Needed: a bracket for the moving end of a cable chain, which rises and falls with a gantry's column. Datum: middle of the column's front face (mm).

- The column is 72.6 wide; two upright slots at x ±20 take M5 nuts at any height
- Chain end: flat upright base at x 61, on the bracket's right side, with M5 screws 24 and 48 in front of the column; the chain lies 9 to 63 in front
- Lock nuts go on behind the base, on the column's side
- The chain and its lines pull with up to 35 N sideways as the gantry accelerates
- Dry hall, constant vibration
- 400 a year

The chain's base stands 25 mm outside the column and square to its front, so an L of bent sheet reaches it in one piece. It is cut by laser from stainless 304 and bent once.

The long leg lies flat across the column, from x -32 to 61. Four M5, on 40 x 25 mm, use both slots, so the chain's jerks cannot turn the bracket. The short leg stands 62 mm forward and covers both chain screws.

The load sits only 36 mm from the bend. 35 N x 36 mm = 1.26 Nm, and in sheet 2.5 mm thick and 40 mm high that gives 30 MPa, so thicker sheet would only add mass to the rising column. The inside of the bend has a radius of one thickness, and the free corners are cut off at 6 mm.

The model, in build123d:

```python
"""Chain hook."""

import math
from functools import cache
from types import SimpleNamespace
from build123d import *

CARRIAGE_X = 810
CLEAR = {2: 2.4, 2.5: 2.9, 3: 3.4, 4: 4.5, 5: 5.5, 6: 6.6, 8: 9}
COLUMN_Y = -212
COLUMN_SLOT_X = 20
END_FACE = 18
Z_CHAIN = SimpleNamespace(w=54, links=11, stop=38, y=-248, start=(CARRIAGE_X + 79, 179), heading=90, end=(CARRIAGE_X - 72, 27.5), holes=12, chambers=3, teeth=4)
HOOK_T, HOOK_H, HOOK_FOOT_X, HOOK_SCREW_Z, HOOK_REACH = 2.5, 40, -32, 12.5, 62
HOOK_X = Z_CHAIN.start[0] - CARRIAGE_X - END_FACE
LEFT = (-1, 0, 0)
RIGHT = (1, 0, 0)
FRONT = (0, -1, 0)
BACK = (0, 1, 0)
SIDES = (-1, 1)


def at(point, way):
    """The place of a screw, pin or hole that enters at point and runs along way."""
    return Location(Plane(point, x_dir=BACK if way[0] else RIGHT, z_dir=-Vector(way)))


def turned(*outline):
    """A solid of revolution about z, from (diameter, z) corners."""
    corners = [(d / 2, 0, z) for k, (d, z) in enumerate(outline) if (d, z) != outline[k - 1]]
    return Solid.revolve(Face(Wire.make_polygon(corners)), 360, Axis.Z)


def bore(*steps, lead=0, point=False):
    """The room of a stepped hole, from (diameter, depth) pairs."""
    outline, above = [(0, 0), (steps[0][0] + 2 * lead, 0)], lead
    for d, depth in steps:
        outline += [(d, -above), (d, -depth)]
        above = depth
    return turned(*outline, (0, -depth - point * d / 2 / math.tan(math.radians(59))))


def holes(room, way, points):
    with Locations(*[at(point, way) for point in points]):
        add(room, mode=Mode.SUBTRACT)


def bent(corners, thickness):
    """The section of a bent strip, from the corners of its middle line; inside radius one thickness."""
    with BuildSketch() as strip:
        with BuildLine():
            FilletPolyline(*corners, radius=1.5 * thickness)
        trace(line_width=thickness)
    return strip.sketch


def chain_screws(chain):
    return [chain.y + side * chain.holes for side in SIDES]


@cache
def make_chain_hook():
    t = HOOK_T
    with BuildPart() as hook:
        extrude(bent([(HOOK_FOOT_X, -t / 2), (HOOK_X - t / 2, -t / 2), (HOOK_X - t / 2, -HOOK_REACH)], t), amount=HOOK_H / 2, both=True)
        chamfer(hook.edges().filter_by(Axis.X).group_by(Axis.Y)[0], 6)
        holes(bore((CLEAR[5], t)), FRONT, [(i * COLUMN_SLOT_X, 0, k * HOOK_SCREW_Z) for i in SIDES for k in SIDES])
        holes(bore((CLEAR[5], t)), LEFT, [(HOOK_X, y - COLUMN_Y, 0) for y in chain_screws(Z_CHAIN)])
    return hook.part


result = make_chain_hook()
```
